A prosthetic arm is locked to its titanium post by one small piece, pushed sideways against the post's flat with 2.8 kN. All distances are from the post's axis. The flat lies at 7 mm. The piece slides in a Ø8 hole that opens into a Ø12 counterbore; the counterbore's 118° cone has its rim at 12.7 mm. Outside, a clamping ring of 16.65 mm bore radius stands at 16.8 mm when it begins to press. The post slides in lengthwise, across the piece's end, and must not catch on it. With the post away, the piece may not fall inward. It lives in sweat; 25 are needed a year.

The piece is a stepped pin, so it is turned, and it works at any angle in its hole. Stainless steel 303 cuts freely and, passivated, resists sweat, though less well than 304.

It is 9.8 mm long, which just fills the way from the flat at 7 mm to the ring at 16.8. The stem is Ø7.95, to slide in the Ø8 hole. Its end tapers to Ø6.2 over 0.5 mm, and the post pushes it aside by this taper on the way in. The taper stands 30° to the post's travel, and the pin still slides at a friction of 0.5. A longer taper, to Ø6.55 over 1.2 mm, would stand at 60°, and the pin would give way only while friction stays below about 0.27, which dry steel on titanium can exceed. The end face has 30.2 mm², and 2.8 kN press it with 93 MPa.

A conical shoulder grows to Ø11.9 and matches the drilled cone. It stops the pin after 0.3 mm of inward travel, so the pin can't drop out when the post is gone, and the post's edge still meets the 0.5 mm taper. The back is a dome of 16.5 mm radius, close to the ring's bore, so the ring doesn't bear on a sharp rim.

The model, in FreeCAD:

```python
"""Clamp jaw. z = 0 is the end on the post's flat, 7 mm from the post's axis; +Z points outward, to the ring."""

import math
import FreeCAD as App
import Part
from FreeCAD import Vector

HEAD_AF = 14
JAW_TIP, JAW_RAMP = 6.2, 0.5  # a taper at 30 degrees to the post's travel, which pushes the jaw aside
JAW_PROUD = 0.3
CLAMP_BOSS = 33
JAW_D, JAW_HEAD, JAW_SHOULDER, JAW_CROWN, JAW_SLOPE = 8, 12, 6, CLAMP_BOSS / 2, math.radians(20)  # its back is crowned to the ring's bore
JAW_L, JAW_APEX = (CLAMP_BOSS - HEAD_AF) / 2 + JAW_PROUD, 2 * JAW_CROWN * math.tan(JAW_SLOPE / 2)


def crown(angle):
    """The point on the crowned back at an angle from the axis."""
    return Vector(JAW_CROWN * math.sin(angle), 0, JAW_L - JAW_CROWN * (1 - math.cos(angle)))


# diameters and heights, up to the rim of the head
JAW = [(0, 0), (JAW_TIP, 0), (JAW_D - 0.05, JAW_RAMP), (JAW_D - 0.05, JAW_SHOULDER - 1.2), (JAW_HEAD - 0.1, JAW_SHOULDER),
       (JAW_HEAD - 0.1, JAW_L - (JAW_HEAD - 0.1 - JAW_APEX) / 2 * math.tan(JAW_SLOPE))]

points = [Vector(d / 2, 0, z) for d, z in JAW] + [crown(JAW_SLOPE)]
top = Vector(0, 0, JAW_L)

outline = Part.makePolygon(points).Edges
outline.append(Part.Arc(points[-1], crown(JAW_SLOPE / 2), top).toShape())
outline.append(Part.LineSegment(top, points[0]).toShape())

half_section = Part.Face(Part.Wire(outline))
result = half_section.revolve(Vector(0, 0, 0), Vector(0, 0, 1), 360)
Part.show(result)
```
